When a soccer robot falls on its face, its camera can hit the floor first. This part takes that blow so that the lens doesn't.

Requirements:
- It sits on the camera's front face, 28 × 32 mm. The datum is the middle of that face.
- The lens is there, 12 mm across and standing 4 mm out.
- Four screw heads, 3.8 mm across and 2 mm high, stand at 9 mm along the 28 mm side and 8 mm along the 32 mm side, each way from the middle.
- Nothing may shade the view within 35 degrees of the lens axis, seen from the middle of the lens's front.
- The head weighs 0.13 kg and may land on carpet or a hard floor. The camera is 0.98 m up when the robot stands.
- It mustn't add noticeable weight to the head.
- Two a year.

The lens has to stay off the floor while the pad is squeezed, so the pad must be light, soft outside, and stiff to a height of more than 4 mm. I make it in two layers: a 5 mm plate of printed ABS on the camera, and 5 mm of closed-cell foam with the same outline and holes, glued on top.

Foam alone isn't enough for a fall from standing height. The head brings at least 0.13 × 9.81 × 0.98 = 1.25 J. Soft foam pushes back with about 0.1 MPa on 628 mm², and 10 mm of it would have 6 mm to crush before the lens touches. It would take up only 63 N × 6 mm = 0.4 J, and on a hard floor the lens would still hit. With the plate, the foam packs solid after about 3 of its 5 mm, and takes up only 63 N × 3 mm = 0.2 J. Then the plate stops a flat floor at least 1 mm short of the lens and passes the rest of the blow, at least 1 J, to the camera's body. It weighs about 3 g, against the head's 130 g.

It covers the whole camera face, 28 × 32 mm with 2 mm corners, to spread the blow. The middle hole is 16 mm across. From the lens's front its rim lies 8 mm out and 6 mm up, so the view is open to 53 degrees from the axis.

Four holes of 4.5 mm clear the screw heads and let the pad lie flat for gluing. They leave only 1.8 mm of plate and foam beside the middle hole. The plate is printed with its holes. In the foam, the outline and large hole are laser-cut; the small ones are cut with a hollow drill. The model shows the glued pad as one solid, without the joint, which lies 5 mm above the camera's face.

The model, in build123d:

```python
"""Lens pad."""

from build123d import *

CAMERA = (28, 32, 8)
CAMERA_HOLES = [(x, y) for x in (-9, 9) for y in (-8, 8)]
LENS_PAD, LENS_PAD_HOLE, LENS_PAD_SCREW = 10, 16, 4.5  # round the lens, for falls
LENS_PLATE = 5  # the pad's lower layer, of printed ABS: 1 mm taller than the lens, to keep a hard floor off it


def holes(d, spots):
    with Locations(*spots):
        Circle(d / 2, mode=Mode.SUBTRACT)


with BuildPart() as part:
    for z, t in ((0, LENS_PLATE), (LENS_PLATE, LENS_PAD - LENS_PLATE)):  # the plate, and the foam glued on it
        with BuildSketch(Plane.XY.offset(z)):
            RectangleRounded(*CAMERA[:2], 2)
            holes(LENS_PAD_HOLE, [(0, 0)])
            holes(LENS_PAD_SCREW, CAMERA_HOLES)
        extrude(amount=t)

result = part.part
```
